This part closes the gear room of a micro servo, carries its output gear and mounts it. Heights run from the bracket's front face, and lengths from the middle of the case.

- Bracket: opening 23.5 × 12.2 mm, pilot holes for 2 mm screws at ±14.1. This drive has one screw, at +14.1.
- Middle case: meets it at −2.2, outline 22.8 × 11.8. Four 0.8 mm high pilots stand inside the long walls at ±8.5.
- Four 1.2 mm tapping screws at (±10.2, ±4.7), tips at +0.7.
- Output gear at −5.5: wheel 9.4 mm across up to 5.4, then a 4.9 mm journal to 7.6. A 38 degree lug, radius 3.3 to 4.8, rises to 6.5 and must stop after 180 degrees.
- Pin at +0.5: 1.2 mm thick, top at 6.8. Its gear is 9.9 mm across up to 0.9 and 4.3 mm up to 5.4.
- Gear below the output gear, also at −5.5: 10 mm across up to −1.9 and 3.2 mm up to 1.2.
- Horn above 7.7.
- Stall: 41 N at the output teeth, 44 N on a stop.
- 3,000 a year, plus servos sold alone from the same tooling.

Bearing, stops, pin seat and flanges must keep their places to each other, so they are one PA6 moulding. The tooling is shared with servos sold alone, which carries a mould. It parts at the flanges' bearing face.

The output journal runs in a 5.02 mm bore, 1.8 mm long, inside a collar. Two stop faces stand beside the collar. The lug overlaps them by 0.9 × 1.5 mm, so 44 N gives 33 MPa. A blind seat takes the top of the pin.

Only the output gear and the slim gear on the pin need full height. The roof is therefore at 3.6 mm, with two round bosses rising to 7.4, which is 0.3 mm short of the horn. Walls are 0.7 mm, which leaves 10.4 mm inside for the widest wheel, 10 mm across.

The flanges are 1.4 mm thick, with a sloping gusset along each edge. Each eye opens to the tip through a 1.9 mm slot, narrower than the 2 mm screw. The case screws reach 2.9 mm into the corner posts.

The part in build123d (millimetres):

```python
"""Top case."""

import math
from build123d import *

FLANGE_SCREW_PITCH = 28.2
CASE_L, CASE_W, CASE_R = 22.8, 11.8, 1.2
Z_UPPER_SEAM = -2.2
Z_TOP = 3.6
Z_BOSS = 7.4
FLANGE_L, FLANGE_T, FLANGE_R, GUSSET_T = 32, 1.4, 1, 1
FLANGE_EYE_D, FLANGE_SLOT_W = 2.6, 1.9
BOSS_R = 5.75
SMALL_BOSS_R = 3.1
BOSS_EDGE_R = 1
EDGE_R = 0.4
GEAR_WALL = 0.7
INNER_R = 0.3
POST_BLEND_R = 0.5
DRAFT, LONG_DRAFT = 1, 0.5  # degrees
FLOAT = 0.2
SEAT_LEAD_IN = 0.1
CASE_SCREW_X, CASE_SCREW_Y = CASE_L / 2 - CASE_R, CASE_W / 2 - CASE_R
CASE_SCREW_D = 1.2
CASE_PILOT_D = 0.95
CASE_PILOT_L = 4.4
POST_R = 1.25
STAGES = [(0.3, 7, 30), (0.25, 9, 39), (0.3, 8, 32), (0.45, 7, 19)]
CENTRES = [5.55, 6, 6, 6]  # the last pair stands 0.15 wider than its pitch circles, which thickens its roots
OUTPUT_X = -5.5
PIN_X = OUTPUT_X + CENTRES[3]
COMPOUND = {1: (-4.3, 0.8, 2.7), 2: (-3.1, 1.2, 4.3), 3: (-1.5, 2.4, 6.9)}
END_FLOAT = 0.1
PIN_D, PIN_L, Z_PIN, PIN_BOSS_D = 1.2, 14, -7.2, 2.6
Z_OUTPUT = 1.3
OUTPUT_FACE = 4.1
JOURNAL_D, JOURNAL_PLAY, COLLAR_D = 4.9, 0.12, 6.2
STOP_ANGLE = 20
LUG_ANGLE = 2 * 360 / STAGES[3][2]  # it fills two tooth gaps that never mesh
TRAVEL = 180
UP = (Align.CENTER, Align.CENTER, Align.MIN)


def polar(radius, degrees):
    return radius * math.cos(math.radians(degrees)), radius * math.sin(math.radians(degrees))


def lean(height, degrees):
    """How far a drafted wall moves in over that height."""
    return height * math.tan(math.radians(degrees))


def case_corners():
    return GridLocations(2 * CASE_SCREW_X, 2 * CASE_SCREW_Y, 2, 2)


def case_outline(inset=0.0):
    with BuildSketch(mode=Mode.PRIVATE) as outline:
        RectangleRounded(CASE_L - 2 * inset, CASE_W - 2 * inset, CASE_R - inset)
    return outline.sketch


def case_room(mouth, end, wall):
    """The drafted hollow of a case part from its open side, which leaves four corner posts for the screws."""
    with BuildPart(mode=Mode.PRIVATE) as room:
        extrude(Pos(Z=mouth) * case_outline(wall), amount=end - mouth, taper=LONG_DRAFT)
        with BuildSketch(Plane.XY.offset(end)), case_corners():
            Circle(POST_R + lean(abs(end - mouth), LONG_DRAFT))
        extrude(amount=mouth - end, taper=LONG_DRAFT, mode=Mode.SUBTRACT)
        fillet(room.edges().filter_by_position(Axis.Z, min(mouth, end) + INNER_R, max(mouth, end) - INNER_R), POST_BLEND_R)
        fillet(room.faces().sort_by_distance((0, 0, end))[0].edges(), INNER_R)
    return room.part


def sector(inner, outer, start, end):
    with BuildSketch(mode=Mode.PRIVATE) as outline:
        with BuildLine():
            for radius in (inner, outer):
                CenterArc((0, 0), radius, start, end - start)
            for angle in (start, end):
                Line(polar(inner, angle), polar(outer, angle))
        make_face()
    return outline.sketch


ceiling, boss_ceiling = Z_TOP - GEAR_WALL, Z_BOSS - GEAR_WALL
thrust = Z_OUTPUT + OUTPUT_FACE + FLOAT
with BuildPart() as case:
    # Gear box, with its top sloping down to the tips of the flanges
    with BuildSketch():
        RectangleRounded(FLANGE_L, CASE_W, FLANGE_R)
    extrude(amount=Z_TOP, taper=DRAFT)
    with BuildSketch(Plane.XZ):
        Polygon((CASE_L / 2, Z_TOP), (FLANGE_L / 2, FLANGE_T), (FLANGE_L / 2, Z_TOP), align=None)
        mirror(about=Plane.YZ)
    extrude(amount=CASE_W, both=True, mode=Mode.SUBTRACT)
    fillet([edge for face in case.faces() if face.normal_at().Z > 0.5 for edge in face.edges() if not (edge.geom_type == GeomType.LINE and edge.center().Z > FLANGE_T + EDGE_R and abs(edge.center().Y) < 1)], EDGE_R)
    # Flanges between their gussets, each with an eye that is open to its tip
    with BuildSketch(Plane.XY.offset(FLANGE_T)):
        with GridLocations(CASE_L + CASE_W, 0, 2, 1):
            RectangleRounded(CASE_W, CASE_W - 2 * GUSSET_T, 2 * EDGE_R)
    extrude(amount=Z_TOP, mode=Mode.SUBTRACT)
    with BuildSketch():
        with GridLocations(FLANGE_SCREW_PITCH, 0, 2, 1):
            Circle(FLANGE_EYE_D / 2)
        with GridLocations(FLANGE_SCREW_PITCH + CASE_W, 0, 2, 1):
            Rectangle(CASE_W, FLANGE_SLOT_W)
    extrude(amount=FLANGE_T, mode=Mode.SUBTRACT)
    extrude(case_outline(), amount=Z_UPPER_SEAM, taper=DRAFT)
    # Bosses over the output gear and the last pinion
    for x, radius in ((OUTPUT_X, BOSS_R), (PIN_X, SMALL_BOSS_R)):
        with BuildSketch(Plane.XZ) as section:
            Polygon((x, ceiling), (x + radius, ceiling), (x + radius - lean(Z_BOSS - ceiling, DRAFT), Z_BOSS), (x, Z_BOSS), align=None)
            fillet(section.vertices().group_by(Axis.Y)[-1].sort_by(Axis.X)[-1], BOSS_EDGE_R)
        revolve(axis=Axis((x, 0, 0), (0, 0, 1)))
    # Room for the gears
    add(case_room(Z_UPPER_SEAM, ceiling, GEAR_WALL), mode=Mode.SUBTRACT)
    for x, radius in ((OUTPUT_X, BOSS_R - GEAR_WALL), (PIN_X, SMALL_BOSS_R - GEAR_WALL)):
        with BuildSketch(Plane.XZ) as section:
            Polygon((x, ceiling - INNER_R), (x + radius, ceiling - INNER_R), (x + radius - lean(Z_BOSS - ceiling, LONG_DRAFT), boss_ceiling), (x, boss_ceiling), align=None)
            fillet(section.vertices().group_by(Axis.Y)[-1].sort_by(Axis.X)[-1], INNER_R)
        revolve(axis=Axis((x, 0, 0), (0, 0, 1)), mode=Mode.SUBTRACT)
    # Pilot holes of the case screws
    with Locations(Location((0, 0, Z_UPPER_SEAM), (180, 0, 0))), case_corners():
        CounterSinkHole(CASE_PILOT_D / 2, CASE_SCREW_D / 2, CASE_PILOT_L)
    # The output gear's plain bearing in a collar all round, and the two stops for its lug
    shut = 180 - (TRAVEL + LUG_ANGLE) / 2
    with BuildSketch(Plane.XY.offset(thrust)), Locations((OUTPUT_X, 0)):
        Circle(COLLAR_D / 2)
        for start in (-shut, shut - STOP_ANGLE):
            add(sector(JOURNAL_D / 2, BOSS_R - GEAR_WALL / 2, start, start + STOP_ANGLE))
    extrude(amount=boss_ceiling - thrust)
    with Locations(Location((OUTPUT_X, 0, thrust), (180, 0, 0))):
        CounterSinkHole((JOURNAL_D + JOURNAL_PLAY) / 2, (JOURNAL_D + JOURNAL_PLAY) / 2 + SEAT_LEAD_IN, Z_BOSS - thrust)
    # Blind seat for the centre pin, which is shut in between this and another in the middle case, whether it sits tight or not
    seat = COMPOUND[3][0] + COMPOUND[3][2] + END_FLOAT
    with Locations((PIN_X, 0, seat)):
        Cylinder(PIN_BOSS_D / 2, boss_ceiling - seat, align=UP)
    with Locations(Location((PIN_X, 0, seat), (180, 0, 0))):
        CounterSinkHole(PIN_D / 2, PIN_D / 2 + SEAT_LEAD_IN, Z_PIN + PIN_L + END_FLOAT - seat)

result = case.part
```
